Operators pull the control pendant toward them by a grip along its lower front edge. That grip is your part. It spans the two side cheeks, whose inner faces are 420 mm apart, and it also holds them at that distance.

Each cheek is 10 mm thick and has a countersunk hole for one M6 x 25 screw. The holes' common axis lies 30 mm in front of the housing's lower front edge and 32 mm below it. That edge is rounded to R5. A gloved hand has to fit between.

Allow for a pull of 250 N at the middle. Hands are oily and the finish gets rubbed every day. Quantity: 60 a year.

A plain round bar is comfortable to hold from any side and needs almost no work. I choose 22 mm diameter. It leaves 35 mm to the housing's rounded edge for gloved fingers, and a thicker bar would eat into that.

Strength isn't a problem. A 250 N pull at the middle of 420 mm gives 26 N m, which is 25 MPa in this section, and the bar gives about 0.5 mm.

The material is aluminium 6061-T6, anodised, because paint would wear through where hands rub. The bar is sawn to 420 mm with square ends, so that the cheeks pull up flat against it. Each end has one M6 thread on the axis, 17 mm deep: the screw reaches 15 mm in after passing the cheek, and the rest is run-out.

The part in FreeCAD (millimetres):

```python
"""Pendant handle.

x runs along the bar from its middle, y points away from the operator and z up from the floor.
The housing's lower front edge, before rounding, lies at y = -66, z = 1426.
"""

import math
import FreeCAD as App
import Part
from FreeCAD import Vector

X = Vector(1, 0, 0)
PITCH = {3: 0.5, 4: 0.7, 5: 0.8, 6: 1, 8: 1.25, 10: 1.5, 12: 1.75, 16: 2, 18: 1.5, 20: 2.5}
TAP_DRILL = {3: 2.5, 4: 3.3, 5: 4.2, 6: 5, 8: 6.8, 10: 8.5, 12: 10.2, 16: 14, 18: 16.5, 20: 17.5}

PENDANT_W = 420
PENDANT_CHEEK_T = 10
HANDLE_AT, HANDLE_D = (-96, 1394), 22
HANDLE_BOLT = (6, 25, PENDANT_CHEEK_T)  # d, length, grip


def thread_depth(d, length, grip):
    return math.ceil(length - grip + 1.5 * PITCH[d])


def tap(shape, mouth, way, bolt):
    """Tapped hole of a screwed joint: blind with the core drilled on."""
    d = bolt[0]
    depth = thread_depth(*bolt)
    thread = Part.makeCylinder(d / 2, depth, mouth, way)
    core = Part.makeCylinder(TAP_DRILL[d] / 2, depth + 2 * PITCH[d], mouth, way)
    return shape.cut(thread).cut(core)


handle = Part.makeCylinder(HANDLE_D / 2, PENDANT_W, Vector(-PENDANT_W / 2, *HANDLE_AT), X)
for side in (1, -1):
    handle = tap(handle, Vector(side * PENDANT_W / 2, *HANDLE_AT), Vector(-side, 0, 0), HANDLE_BOLT)

result = handle
Part.show(result)
```
